Two of these plates, 10 mm apart, form the centre of a quadcopter and hold its arms between them. We need 20 a year.

Datum: the craft's vertical axis, angles anticlockwise from the craft's left, seen from above.

- Arms: 10 mm square tubes. Each has an M3 fixing on its centreline at radius 49 mm, and two M3 bolts 73.2 mm out along it, 6.6 mm to each side.
- The same plate must take four arms (from 45°, every 90°), six (from 45°, every 60°) or eight (from 0°, every 45°).
- Electronics: four M3 screws at radius 28.3 mm, at 0, 90, 180 and 270°.
- Flat signal leads pass through near the axis and at about radius 36 mm.
- Propeller tips come within 145 mm of the axis.

Each arm lifts with up to 10 N at radius 275 mm. Use is outdoors and dry. Keep it light.

The three arm patterns share angles, so twelve spokes cover them all. I make the plate a 158 mm disc, which leaves 3.9 mm of material outside the rim bolts' holes and stays far from the propellers.

Glass-epoxy (FR4) of 2 mm is stiff and light, and a board shop drills and routes it from a file without tooling. The pair works like the flanges of a beam 12 mm deep. At radius 32 mm an arm's moment is 10 × 243 = 2,430 N mm, or about 200 N in each plate. A spoke of 9 × 2 mm carries that at 11 MPa.

Between the spokes, two rings of windows save weight, and the inner ring passes signal leads. A 20 mm centre hole passes the rest. Window corners have 1.5 mm radii for the router. All 48 screw holes are 3.2 mm, so one drill does them; eight of them are spare. Four slots of 20 × 2.5 mm take straps.

The model, in CadQuery:

```python
"""Hub plate."""

import math
import cadquery as cq

ARMS = (315, 225, 135, 45)  # front left, front right, rear right, rear left
M3_HOLE = 3.2
PLATE_D, PLATE_T = 158, 2
SPOKES = (0, 45, 90, 105, 135, 165, 180, 225, 270, 285, 315, 345)
SPOKE_W = 9
OUTER_WINDOW, INNER_WINDOW, WINDOW_CORNER = (53, 67.5), (32, 42), 1.5
ROOT_BOLT_R = 49  # a screw through each plate into the arm's root sleeve
RIM_BOLT = (73.2, 6.6)  # along the arm, and to each side of it: the pair pinches the tube between the plates
SPARE_R, SPARE_ANGLES = 45.5, (30, 60, 120, 150, 210, 240, 300, 330)
SLOT_AXIS, SLOT_AT, SLOT_L, SLOT_W, SLOT_WEB = 45, (42.5, 27), 20, 2.5, 2.3  # four slots for straps
CENTRE_HOLE = 20  # way for the signal leads
STACK_PITCH = 40  # square of the board screws, its sides across the arms


def turned(angle, along, beside=0):
    """x and y of a point given along and beside the direction of angle."""
    c, s = math.cos(math.radians(angle)), math.sin(math.radians(angle))
    return along * c - beside * s, along * s + beside * c


STACK_HOLES = [turned(a, STACK_PITCH / 2, STACK_PITCH / 2) for a in ARMS]
PLATE_HOLES = ([turned(a, RIM_BOLT[0], side * RIM_BOLT[1]) for a in SPOKES for side in (-1, 1)] + [turned(a, ROOT_BOLT_R) for a in SPOKES]
               + [turned(a, SPARE_R) for a in SPARE_ANGLES] + STACK_HOLES)

plate = cq.Workplane("XY").circle(PLATE_D / 2).circle(CENTRE_HOLE / 2).extrude(PLATE_T)

for inner, outer in (OUTER_WINDOW, INNER_WINDOW):
    windows = cq.Workplane("XY").circle(outer).circle(inner).extrude(PLATE_T)
    for angle in SPOKES:
        spoke = cq.Workplane("XY").box(PLATE_D / 2, SPOKE_W, PLATE_T, centered=(False, True, False))
        windows = windows.cut(spoke.rotate((0, 0, 0), (0, 0, 1), angle))
    if inner == OUTER_WINDOW[0]:  # a web stays beside each strap slot
        web = (
            cq.Workplane("XY")
            .transformed(rotate=(0, 0, SLOT_AXIS))
            .rect(2 * (SLOT_AT[0] + SLOT_W / 2 + SLOT_WEB), 2 * SLOT_AT[1] + SLOT_L + SPOKE_W)
            .extrude(PLATE_T)
        )
        windows = windows.cut(web)
    # between the closest spokes there is no room for a window
    windows = (
        windows.solids()
        .filter(lambda s: s.Volume() >= SPOKE_W * WINDOW_CORNER * 2 * PLATE_T)
        .combine()
        .edges("|Z")
        .fillet(WINDOW_CORNER)
    )
    plate = plate.cut(windows)

slots = (
    cq.Workplane("XY")
    .transformed(rotate=(0, 0, SLOT_AXIS))
    .rarray(2 * SLOT_AT[0], 2 * SLOT_AT[1], 2, 2)
    .slot2D(SLOT_L, SLOT_W, 90)
    .extrude(PLATE_T)
)
holes = cq.Workplane("XY").pushPoints(PLATE_HOLES).circle(M3_HOLE / 2).extrude(PLATE_T)

result = plate.cut(slots).cut(holes)
```
